- An adjustable post in the roof of a rectangular waveguide that carries 6 kW at 2.45 GHz. It stands 32 mm ahead of an antenna and tunes out reflected power.
- Heights count upward from the roof's inner face. An aluminium boss has an M8 thread from 0 to 20 mm, then a clear 8.5 mm bore up to its top at 55 mm.
- A closed metal cap goes over the boss. Its 9 mm bore ends at 70 mm.
- Setting range: from flush with the roof to at least 7 mm into the guide, turned from above with the cap off.
- A nylon-tipped screw presses on the thread from the side at 12 mm and keeps the setting.
- Dry indoor air. 20 a year.

The cap and the flush position fix the length. With the tip level with the roof, a 68 mm screw ends 2 mm under the cap's ceiling at 70 mm. Set 7 mm deep, it still stands 6 mm above the boss, and it is 13 mm deep before its top sinks level with the boss.

It has no head, because at the flush position a head wider than 9 mm would not fit into the cap. A slot 1.6 mm wide and 2 mm deep takes a screwdriver at any height. One turn moves the tip 1.25 mm. The microwaves are switched off before the cap comes off, and stay off until it is back on: the screw can lead out what leaks past its thread, and only the cap holds that in. So it is set in steps, and the reflected power is read with the cap on.

I turn it from 8 mm brass rod. Brass carries the wall's microwave current well, threads cleanly and runs in an aluminium thread. At 68 mm long and 8 mm thick the rod would bend away from the tool, so the tailstock supports it. The tip tapers to 5 mm over 1.5 mm, which starts it in the thread.

CAD program (CadQuery, mm):

```python
"""Matching screw. Its slotted top lies on z = 0 and its tip points down, to z = -68."""

import cadquery as cq

SCREW_SLOT = (1.6, 2)

screw = (
    cq.Workplane("XZ")
    .polyline([(0, -68), (2.5, -68), (4, -66.5), (4, 0), (0, 0)])
    .close()
    .revolve(360, (0, 0, 0), (0, 1, 0))
)
slot = cq.Workplane("XY").rect(10, SCREW_SLOT[0]).extrude(-SCREW_SLOT[1])

result = screw.cut(slot)
```
